This is the chassis of a small indoor table robot, 20 a year: it holds four AAA cells (up to 10.5 × 44.5 mm) side by side in series, carries a circuit board on top and two motors on a 44.2 × 13 mm adhesive strip across its front, and takes 20 N from a hand. From the middle of its top face, with y to the rear, the board's four ties (2.5 × 0.9 mm) come down at x ±20.3, y −15.3 and 0; a cover closes it from below with tongues 2.8 × 1.3 mm at x 0 and ±10.8, 13 mm down, and a 2.2 mm screw at y 25.5. Inside go 0.4 mm contact plates, 9 mm high, with springs 4.1 mm long when fitted and 0.4 mm studs, and a slide switch 8.5 × 3.7 × 3.5 mm worked from above; two 1.2 mm leads leave at the rear, and a reversed cell must not make contact.

Twenty a year rules out a mould, and the inside is full of channels and cross holes, so I print it in PA12 powder, open side up.

Four cells at 10.8 mm pitch need a room 43.2 mm wide; with the walls the box is 48 mm. Lengthwise, plates, spring, cell and stud take 49.6 mm up to a 1.6 mm bulkhead. Behind it, 8 mm remains for the screw boss, the switch pocket and the leads.

The springs push the front wall and the bulkhead apart. Three dividers and the inner side walls tie them together.

Each plate slides into a channel whose lips stand 1 mm proud of it, so 0.6 mm proud of the stud. A plus cap passes between them; a flat cell end stops on them.

Each tie enters a 2.8 mm hole in the top and leaves through one in the side, above the cells. A 2.5 × 0.9 mm tie measures 2.66 mm across its corners, so it passes.

The part in CadQuery (millimetres):

```python
"""Battery case."""

import math
import cadquery as cq

SIDES = (1, -1)  # left, right
GRID = 2.54
TIE_HOLE = 2.8
TIE_COLUMN = 8
TIE_ROWS = (6, 12)
BOX_W = 48
BOX_L = 63
BOX_H = 15.5
BOX_CORNER = 3
BOX_TOP_EDGE = 1.5
BOX_BOTTOM_EDGE = 2
BOX_FRONT = -1  # y from the board's front row of holes, as in TIE_SPOTS
BOX_Y = BOX_FRONT + BOX_L / 2
SEAM = 6.2
WALL = 1.2
FRONT_WALL = 1.4
PLAY = 0.2
LIP_T = 1  # inner wall that guides the cover and ties the front wall back
LIP_Z = -13.4
ROOM_W = BOX_W - 2 * (WALL + PLAY + LIP_T)
ROOM_FRONT = FRONT_WALL - BOX_L / 2
ROOM_REAR = BOX_L / 2 - WALL - PLAY - LIP_T
FLOOR_Z = WALL - BOX_H
SIDE_HOLE_Z = -3
CELL_L = 44.3
CELL_PITCH = 10.8
CELL_Z = -9
CELL_XS = [(k - 1.5) * CELL_PITCH for k in range(4)]
SADDLE_YS = (-21, 9)
GAP_XS = [k * CELL_PITCH for k in (-1, 0, 1)]  # between the cells
DIVIDER_T = 1
DIVIDER_Z = -6.6
SPRING_L = 4.1  # fitted; 6.8 free
STUD = (3, 0.4)  # meets a cell's plus cap
PLATE_T = 0.4
PLATE_H = 9
PLATE_Z = -7.4
END_PLATE_W = 7.6
LINK_PLATE_W = END_PLATE_W + CELL_PITCH
TAG = (2.4, 4.2)
GUARD = 1  # the channels' lips stand so far before the plates: a plus cap of 0.8 reaches its stud, a reversed cell doesn't
GUARD_W = 0.8
PLATE_LOW = PLATE_Z - PLATE_H / 2
FRONT_PLATES = ROOM_FRONT + PLATE_T  # the faces that the cells see
REAR_PLATES = FRONT_PLATES + SPRING_L + CELL_L + STUD[1]
BULKHEAD_Y = REAR_PLATES + PLATE_T
BULKHEAD_T = 1.6
TONGUE_W = 2.8  # one in each gap between the cells
TONGUE_T = 1.3
TONGUE_Z = -13.7
SCREW_L = 9.5
SCREW_Y = 25.5
SCREW_PILOT = 1.7
BOSS_D = 5.5
SWITCH = (8.5, 3.7, 3.5)
SWITCH_X = -15.5
SWITCH_Y = 25.5
SWITCH_TRAVEL = 2
POCKET_H = 2.6
LEVER = (2, 1.5, 3)
OUTLET_D = 3.2
OUTLET_X = -5
OUTLET_Z = -3.4
TIE_SPOTS = [(side * TIE_COLUMN * GRID, row * GRID) for side in SIDES for row in TIE_ROWS]


def box_outside():
    return (
        cq.Workplane("XY")
        .rect(BOX_W, BOX_L)
        .extrude(-BOX_H)
        .edges("|Z")
        .fillet(BOX_CORNER)
        .faces(">Z")
        .edges()
        .fillet(BOX_TOP_EDGE)
        .faces("<Z")
        .edges()
        .fillet(BOX_BOTTOM_EDGE)
    )


def plate_places():
    """Middle x, middle y and width of the three link plates, then of the two end plates."""
    front, rear = FRONT_PLATES - PLATE_T / 2, REAR_PLATES + PLATE_T / 2
    links = [(-CELL_PITCH, front, LINK_PLATE_W), (0, rear, LINK_PLATE_W), (CELL_PITCH, front, LINK_PLATE_W)]
    return links + [(CELL_XS[0], rear, END_PLATE_W), (CELL_XS[-1], rear, END_PLATE_W)]


def contact_xs(width):
    """Where the cells meet a plate of that width."""
    return sorted({side * (width - END_PLATE_W) / 2 for side in SIDES})


behind = (True, False)
case = box_outside().cut(
    cq.Workplane("XY", origin=(0, ROOM_FRONT, -SEAM)).rect(BOX_W, BOX_L, centered=behind).extrude(-BOX_H)
)
case = case.union(  # inner wall
    cq.Workplane("XY", origin=(0, ROOM_FRONT, -SEAM))
    .rect(ROOM_W + 2 * LIP_T, ROOM_REAR + LIP_T - ROOM_FRONT, centered=behind)
    .extrude(SEAM + LIP_Z)
    .edges("|Z and >Y")
    .fillet(BOX_CORNER - WALL - PLAY)
)
case = case.cut(
    cq.Workplane("XY", origin=(0, ROOM_FRONT, -WALL))
    .rect(ROOM_W, ROOM_REAR - ROOM_FRONT, centered=behind)
    .extrude(-BOX_H)
)
case = case.union(  # bulkhead
    cq.Workplane("XY", origin=(0, BULKHEAD_Y, -WALL))
    .rect(ROOM_W, BULKHEAD_T, centered=behind)
    .extrude(WALL + FLOOR_Z + PLAY)
)
for y in SADDLE_YS:  # saddles for the cells
    cells = (
        cq.Workplane("XZ", origin=(0, y, 0))
        .pushPoints([(x, CELL_Z) for x in CELL_XS])
        .circle(CELL_PITCH / 2 - 0.05)
        .extrude(WALL, both=True)
    )
    saddle = (
        cq.Workplane("XZ", origin=(0, y, -(WALL + SEAM) / 2))
        .rect(ROOM_W, SEAM - WALL)
        .extrude(WALL / 2, both=True)
        .cut(cells)
    )
    case = case.union(saddle)
case = case.union(  # dividers from the front wall to the bulkhead
    cq.Workplane("XY", origin=(0, 0, -WALL))
    .pushPoints([(x, ROOM_FRONT) for x in GAP_XS])
    .rect(DIVIDER_T, BULKHEAD_Y - ROOM_FRONT, centered=behind)
    .extrude(WALL + DIVIDER_Z)
)
case = case.union(  # channels that hold both edges of each plate over its whole height
    cq.Workplane("XY", origin=(0, 0, -WALL))
    .pushPoints([(0, ROOM_FRONT), (0, REAR_PLATES - GUARD)])
    .rect(ROOM_W, PLATE_T + GUARD, centered=behind)
    .extrude(WALL + PLATE_LOW)
)
for x, y, width in plate_places():
    inward = -math.copysign(1, y)
    case = case.cut(
        cq.Workplane("XY", origin=(x, y + inward * PLAY / 2, PLATE_Z + PLATE_H / 2))
        .rect(width + 2 * PLAY, PLATE_T + PLAY)
        .extrude(-BOX_H)
    )
    case = case.cut(
        cq.Workplane("XY", origin=(x, y + inward * GUARD / 2, DIVIDER_Z))
        .pushPoints([(across, 0) for across in contact_xs(width)])
        .rect(END_PLATE_W - 2 * GUARD_W, PLATE_T + GUARD)
        .extrude(-BOX_H)
    )
# screw boss
case = case.union(cq.Workplane("XY", origin=(0, SCREW_Y, -WALL)).circle(BOSS_D / 2).extrude(WALL + FLOOR_Z))
case = case.cut(cq.Workplane("XY", origin=(0, SCREW_Y, FLOOR_Z)).circle(SCREW_PILOT / 2).extrude(SCREW_L))
# pocket and slot for the switch
switch_plane = cq.Plane(origin=(SWITCH_X, SWITCH_Y, -WALL))
case = case.union(
    cq.Workplane(switch_plane)
    .rect(SWITCH[0] + 2 * (PLAY + LIP_T), SWITCH[1] + 2 * (PLAY + LIP_T))
    .extrude(-POCKET_H)
)
case = case.cut(cq.Workplane(switch_plane).rect(SWITCH[0] + 2 * PLAY, SWITCH[1] + 2 * PLAY).extrude(-POCKET_H))
case = case.cut(cq.Workplane(switch_plane).rect(LEVER[0] + SWITCH_TRAVEL + 1, LEVER[1] + 1).extrude(WALL))
case = case.cut(  # notches for the end plates' tags
    cq.Workplane("XY", origin=(0, BULKHEAD_Y, PLATE_LOW + PLATE_T))
    .pushPoints([(x, 0) for x in (CELL_XS[0], CELL_XS[-1])])
    .rect(TAG[0] + 2 * PLAY, BULKHEAD_T, centered=behind)
    .extrude(-BOX_H)
)
case = case.cut(  # outlet for the leads
    cq.Workplane("XZ", origin=(OUTLET_X, ROOM_REAR, OUTLET_Z)).circle(OUTLET_D / 2).extrude(-BOX_CORNER)
)
case = case.cut(  # slots for the cover's tongues
    cq.Workplane("XZ", origin=(0, -BOX_L / 2, TONGUE_Z + TONGUE_T / 2))
    .pushPoints([(x, 0) for x in GAP_XS])
    .rect(TONGUE_W + 2 * PLAY, TONGUE_T + 2 * PLAY)
    .extrude(FRONT_WALL, both=True)
)
for x, y in TIE_SPOTS:  # each tie goes in at the top and out at the side
    case = case.cut(cq.Workplane("XY", origin=(x, y - BOX_Y, 0)).circle(TIE_HOLE / 2).extrude(-WALL))
    case = case.cut(
        cq.Workplane("YZ", origin=(math.copysign(BOX_W / 2, x), y - BOX_Y, SIDE_HOLE_Z))
        .circle(TIE_HOLE / 2)
        .extrude((BOX_W - ROOM_W) / 2, both=True)
    )

result = case
```
